Design the hollow motor shaft for the large joints: 3,100 rpm, 4.6 N m peak, 3,000 a year. Stations run from the joint's output face.

- 8 to 12: lip seal for 25 mm
- up to 23: gear's wave generator, 25 mm bore, centred within microns; its rear face rests on the shaft at 23, and six M3 on a 32.4 mm circle pass through it into the shaft
- 35.7 to 39.7: lip seal for 40 mm
- 42.5 to 49.5: ball bearing, 35 mm bore, which takes gear thrust both ways; a 1.5 mm snap ring sits behind it
- 58 to 86: rotor, 30 mm bore
- 95 to 102: ball bearing, 25 mm bore
- 102 to 108.5: brake hub, 25.1 mm bore
- 108.5 to 112.5: nut, M25 x 1

A 17 mm cable tube stands inside and must not touch. Both seals hold back gear grease.

From the 40 mm seal land the shaft steps down toward the rear: 35, 30, then 25 mm. Bearing, rotor, rear bearing, hub and nut therefore all slide on from that end, and the wave generator from the other.

It is turned from 42CrMo4. The large seal rubs at π × 0.04 × 3,100 / 60 = 6.5 m/s, so both seal lands are induction hardened and ground. The bearing seats are ground 0.01 mm over size, and the 25 mm nose only 0.006 under, to centre the gear.

A shoulder in front of the first bearing and a snap-ring groove behind it hold thrust both ways. The step at 58 locates the rotor, whose seat is 0.04 mm under on the radius for the adhesive. The 20 mm bore leaves 1.5 mm round the cable tube, and still 1.9 mm of wall under the root of the M25 x 1 thread.

The part in build123d (millimetres):

```python
"""Large motor shaft."""

from build123d import *

GEAR_FIT = 0.003  # off the radius at each of the five gauged and paired pilots between wave generator and circular spline: 0.015 in all, where the gear allows 0.02
GLUE = 0.04  # bond line
PRESS = 0.005
LEAD = 0.3  # lead-in chamfer
PITCH = {2: 0.4, 2.5: 0.45, 3: 0.5, 4: 0.7, 5: 0.8, 6: 1, 8: 1.25}
TAP_DRILL = {2: 1.6, 2.5: 2.05, 3: 2.5, 4: 3.3, 5: 4.2, 6: 5, 8: 6.8}
SEAL_WIDTH = 4
CLIP_PLAY = 0.1
CLIP_LAND = 1.2
WAVE_WASHER, SPIGOT = 1, 2
STAR_LIFT = 5
STAR = 1.5
NUT = 4
LINING = 0.5
PRESSURE_RING = 0.8
READER = (10, 18, 3)
READER_GAP = 0.5
LOWER_SPACER, ENCODER_PLATE, UPPER_SPACER, BOARD = 14, 2, 10, 1.6
TAIL_FLANGE = (0.75, 0.8)


class Module:
    """The sizes of one joint module."""


def module(**sizes):
    """A module from its sizes, with the stations along its axis that follow from them."""
    s = Module()
    vars(s).update(sizes)
    s.branch_end = s.seat + s.recess
    s.nose = s.front - 2
    s.spline_back = s.flange + s.spline
    s.outer_front = s.spline_back + 1
    s.brim_front = s.outer_front + s.bearing_width
    s.brim_back = s.brim_front + s.brim
    s.shoulder = s.brim_back + s.front_plate
    s.cam_back = s.spline_back + 1
    s.front_bearing_at = s.shoulder - 1.5 - s.front_bearing[2]
    s.front_bearing_back = s.front_bearing_at + s.front_bearing[2]
    s.clip_groove = s.clip[0] + CLIP_PLAY
    s.seal_at = s.front_bearing_at - s.clip_groove - CLIP_LAND - SEAL_WIDTH
    s.tube_seat = s.flange - s.nose_seal[2] - 0.5
    s.stator_at = s.shoulder + 1.5
    s.stator_back = s.stator_at + s.stator_length
    s.rotor_at = s.stator_at + (s.stator_length - s.rotor_length) / 2
    s.sleeve_end = s.stator_back + 0.5 + SPIGOT
    s.rear_bearing_at = s.sleeve_end + WAVE_WASHER
    s.back = s.rear_bearing_at + s.rear_bearing[2]
    s.tail_r = s.rear_bearing[0] / 2
    s.star_at = s.back + STAR_LIFT
    s.pressure_at = s.star_at - LINING - PRESSURE_RING
    s.clutch_at = s.pressure_at - s.clutch[4]
    s.shaft_end = s.star_at + STAR + NUT
    s.plate_at = s.back + LOWER_SPACER
    s.plate_top = s.plate_at + ENCODER_PLATE
    s.plate_r = s.pin_r + 4.5
    s.tail_top = s.plate_top + TAIL_FLANGE[1]
    s.hub_at = s.plate_top + READER[2] + READER_GAP
    s.board_at = s.plate_top + UPPER_SPACER
    s.tube_end = s.board_at + BOARD + 1
    return s


LARGE = module(
    name="Large", centre=78, seat=62.5, recess=4, barrel_r=60.5, branch_r=58, blend=4, front=14, nose_r=57.5, barb=0.6, arch=32, rim=127,
    cap_top=162, cap_round=7, cap_wall=2.5, ring_at=10.5, standoff_r=50, standoff=50, cap_screw=12, board_r=54, spacer_r=45,
    lip_r=56, lip=5.5, neck_r=42, coupling=(12, 49.5, 5, 14), keyhole=9.8,  # screws: count, radius, thread, length
    lock=("ISO4026", 3, 6), lock_height=1.7,
    rib=2.6, rib_rings=(16, 36), boss=8.5, window=(22, 33), pocket_round=2,
    flange=12, spline=10, spline_r=42.5, flex_r=31.2, race_r=45, bearing_width=20, brim=3, gear_r=55,  # size 25 hat-type gear
    output_screws=(16, 38.5, 4, 25), gear_screws=(12, 51, 4, 35), cam_screws=(6, 16.2, 3, 12), rear_screws=(4, 50.5, 3, 16), cam_web=6,
    front_plate=5, hub_r=28, front_bearing=(35, 47, 7), rear_bearing=(25, 37, 7), tail_bearing=(17, 23, 4), abutment=18.7, clip=(1.5, 2.3, 0.6),  # clip: thick, wide, sunk
    seal=(40, 50), nose_seal=(25, 32, 4), spline_ring=(67, 1), brim_ring=(93, 1),
    pin=(5, 10, 12), spring=(0.4, 7, 6.5), spring_sink=0.5, spoke=4,  # pin: shank, head, length; spring: wire, outside, free length
    stator_r=42.5, stator_length=39, rotor_r=26.5, rotor_bore=15, rotor_length=28, shaft_bore=10, lead_r=38,
    clutch=(30.5, 46.5, 0.6, 2, 1.75), clutch_free=2.1, lining=(30, 46), shim=(30, 42),  # springs: bore, outside, thickness, count, fitted height
    web=4.5, wall_r=55.5, sleeve_r=46.8, spigot_r=40.5, rear_plate_r=55.5, pin_r=34, magnet_r=(19, 23), motor_socket_r=43.5, motor_socket_x=0,
    tube_r=8.5, tube_bore=7, tube_flange_r=22.5, tube_screw_r=19, bus_y=6.5, bus_in=19, bus_out=32, bridge=(25, 2.6),  # bridge: span, off the axis
    bus_power=(32, 6.5, 0), phases="UVW",  # x of the outer socket, y of both, and how the inner one and the motor's are turned
    power_pins={"+48V": 2, "GND": 1},  # pin 1 of an XT30 is its minus
    ratio=121, rated=125, peak=207, speed=150,
)
DOWN = (Align.CENTER, Align.CENTER, Align.MAX)
FLIP = Rot(180, 0, 0)


def circle(count, r, z=0, start=None):
    """Places on a pitch circle; the first lies half a step from x unless start is given."""
    start = 180 / count if start is None else start
    return [Rot(0, 0, start + 360 * k / count) * Pos(r, 0, z) for k in range(count)]


def flipped(places):
    return [place * FLIP for place in places]


def half_section(points):
    """Section of a round piece from (r, z) corners; a third number chamfers the corner, or rounds it if negative."""
    with BuildSketch(Plane.XZ) as sketch:
        Polygon(*[p[:2] for p in points], align=None)
        for r, z, size in (p for p in points if len(p) == 3):
            corner = sketch.vertices().sort_by_distance((r, z, 0))[0]
            if size > 0:
                chamfer(corner, size)
            else:
                fillet(corner, -size)
    return sketch.sketch


def ring_section(inner, outer, z0, z1, edge=0):
    return half_section([(r, z, edge) if edge else (r, z) for r, z in ((inner, z0), (outer, z0), (outer, z1), (inner, z1))])


def drill(places, d, depth):
    """Holes into the part in hand, against each place's z."""
    with Locations(*places):
        Cylinder(d / 2, depth, align=DOWN, mode=Mode.SUBTRACT)


def tap(places, d, depth):
    """Blind threads, with the tap drill two pitches deeper."""
    drill(places, d, depth)
    drill(places, TAP_DRILL[d], depth + 2 * PITCH[d])


def shaft_groove(s):
    return s.front_bearing[0] / 2 - s.clip[2], s.front_bearing_back, s.front_bearing_back + s.clip_groove


def motor_shaft_section(s, stock=0):
    tip, nose, land = s.flange - s.nose_seal[2] + 0.5, s.nose_seal[0] / 2 - GEAR_FIT + stock, s.seal[0] / 2 + stock
    front, rotor, rear = s.front_bearing[0] / 2 + PRESS + stock, s.rotor_bore - GLUE, s.tail_r + PRESS + stock
    return half_section([(s.shaft_bore, tip), (nose, tip, 0.5), (nose, s.cam_back), (land, s.cam_back, LEAD), (land, s.front_bearing_at - 2),
                         (s.abutment, s.front_bearing_at), (front, s.front_bearing_at), (front, s.rotor_at, 0.2), (rotor, s.rotor_at), (rotor, s.rear_bearing_at, 0.1), (rear, s.rear_bearing_at),
                         (rear, s.back), (s.tail_r, s.back + 1), (s.tail_r, s.shaft_end, 0.6), (s.shaft_bore, s.shaft_end)])


s = LARGE

count, r, d, length = s.cam_screws
with BuildPart() as part:
    revolve(motor_shaft_section(s), Axis.Z)
    root, start, end = shaft_groove(s)
    revolve(ring_section(root, s.abutment, start, end), Axis.Z, mode=Mode.SUBTRACT)
    tap(flipped(circle(count, r, s.cam_back)), d, length - s.cam_web + 1)

result = part.part
```
